A steel hammer barrel, 38 mm in diameter, has an air channel inside its wall. The short cross drilling that joins the channel to the bore had to be made from outside, so it leaves an open hole in the barrel's skin. Close it for good.

Measured inwards from the skin, the hole is 4.00 to 4.02 mm in diameter and 3.5 mm deep, where it breaks into the 4 mm wide channel. The closure must not stand out of the skin, and should block as little of the channel as possible. The barrel is soft there. Line air is at 6.2 bar with short peaks above it, and the barrel takes about 65 hammer blows a second. The place is in sight, next to the operator's hand, and gets wet. It is never opened again. 10,000 a year.

At 6.2 bar the air pushes with only 0.62 × π/4 × 4² = 7.8 N, so a plain press fit will hold. A thread would add a tapping step and still need sealing.

The plug is 4.03 mm in diameter, held to h6, which gives 0.002 to 0.030 mm of interference. The low end may weep, so it is driven in wet with sealing compound.

It is 3.8 mm long and sits 0.1 mm below the skin in the middle, which brings it flush at the sides, where the barrel curves away. The full diameter, 3.3 mm long, lies wholly in the wall. Only the tapered lead, 0.5 mm long, reaches into the channel, by 0.4 mm. That lead also starts the plug straight in the hole.

It is turned from free-cutting steel 11SMnPb30 and parted off, then tumbled, and blackened to match the barrel.

CAD program (CadQuery, mm):

```python
"""Channel plug."""

import cadquery as cq

BREAK = 0.3
EDGE = 0.5
CROSS_D = 4
PLUG_L = 3.8
PLUG_D = CROSS_D + 0.03


def radii(outline):
    return [(x, d / 2) for x, d in outline]


def solid(outline):
    """Closes an outline of (x, diameter) along the axis."""
    return [(outline[0][0], 0), *outline, (outline[-1][0], 0)]


def turn(*outline):
    """Revolves a closed outline of (x, diameter) about X."""
    return (
        cq.Workplane("XY")
        .polyline(radii(outline))
        .close()
        .revolve(360, (0, 0, 0), (1, 0, 0))
    )


PLUG_OUTLINE = [(0, PLUG_D), (PLUG_L - EDGE, PLUG_D), (PLUG_L, PLUG_D - BREAK)]

plug = turn(*solid(PLUG_OUTLINE))

result = plug
```
